A camera platform swings between two supports under the deck of a subsea vehicle. The drive is on one side; this part is the plain support on the other. Take the tilt axis as the datum.
- The deck's flat underside is 71 above the axis. The deck is 25 mm plastic, and screws can come down through it. Its edge is flush with the support's inner face, and is rounded to 6.
- The platform's 16 mm journal turns in a bought plastic bush, 18 outside and 17 long overall, with a flange 24 across and 1 thick that faces the platform.
- A disc 58 across turns 4 mm from the support's inner face.
- The swing is 180°, at up to 18° a second.
- Load: 120 N in any direction, from half of an 8 kg platform at three times its weight.
- Seawater to 1500 m, and little weight in water.
- 20 a year.

The load is small and the drive's torque does not come through this side, so a block of polypropylene hanging from the deck is enough. It is milled from 25 mm plate, weighs nothing in water and does not corrode.

It is 74 wide and reaches 28 below the axis, which leaves 19 mm under the bore. The lower corners are rounded to 16. An 18 mm hole right through takes the bush. On the bush's 16 × 17 projected area 120 N makes only 0.4 MPa, so it can run wet and slow without grease.

Threads cut in plastic would strip after a few repairs. Instead two 9 mm holes enter the top edge, 20 to each side of the axis. Each meets a 12.2 cross hole 25 down, where a steel barrel nut takes an M8 screw from the deck. The cross holes are blind and open on the inner face. The top edge is 74 × 25. The deck's rounded edge leaves 74 × 19 of it to bear flat, which still keeps the support upright.

The part in CadQuery (millimetres):

```python
"""Tilt cheek. Drawn flat: z runs along the tilt axis, away from the platform, and y is up. The inner face lies on z = 0."""

import cadquery as cq

CLEAR = {3: 3.4, 4: 4.5, 5: 5.5, 6: 6.6, 8: 9.0, 12: 13.5}
BARRELS = {8: (12, 16, 25, 38), 6: (10, 14, 20, 32)}  # barrel nuts: diameter, length, distance from the edge, depth of the bolt's hole
BARREL_HOLE = {size: sizes[0] + 0.2 for size, sizes in BARRELS.items()}
PIVOT_BUSH_OD = 18  # housing bore
PLATE = 25
DECK_Z = 375
TILT_Z = 304
CHEEK, CHEEK_SCREW = [(-37, -28), (37, -28), (37, DECK_Z - TILT_Z), (-37, DECK_Z - TILT_Z)], 20
CHEEK_RADIUS = 16


def barrel_holes(xs, edge, thick, size=8):
    """Bolt holes in a plate's top edge, each crossed by the hole for its barrel nut, which enters from z = 0."""
    _, length, back, depth = BARRELS[size]
    bolts = (
        cq.Workplane("XZ", origin=(0, edge, thick / 2))
        .pushPoints([(x, 0) for x in xs])
        .circle(CLEAR[size] / 2)
        .extrude(depth)
    )
    nuts = (
        cq.Workplane("XY")
        .pushPoints([(x, edge - back) for x in xs])
        .circle(BARREL_HOLE[size] / 2)
        .extrude((thick + length) / 2)
    )
    return bolts.union(nuts)


SIDES = (1, -1)

cheek = (
    cq.Workplane("XY")
    .polyline(CHEEK)
    .close()
    .extrude(PLATE)
    .edges("|Z")
    .edges("<Y")
    .fillet(CHEEK_RADIUS)
    .faces(">Z")
    .workplane(origin=(0, 0, PLATE))
    .hole(PIVOT_BUSH_OD)
    .cut(barrel_holes([s * CHEEK_SCREW for s in SIDES], DECK_Z - TILT_Z, PLATE))
)

result = cheek
```
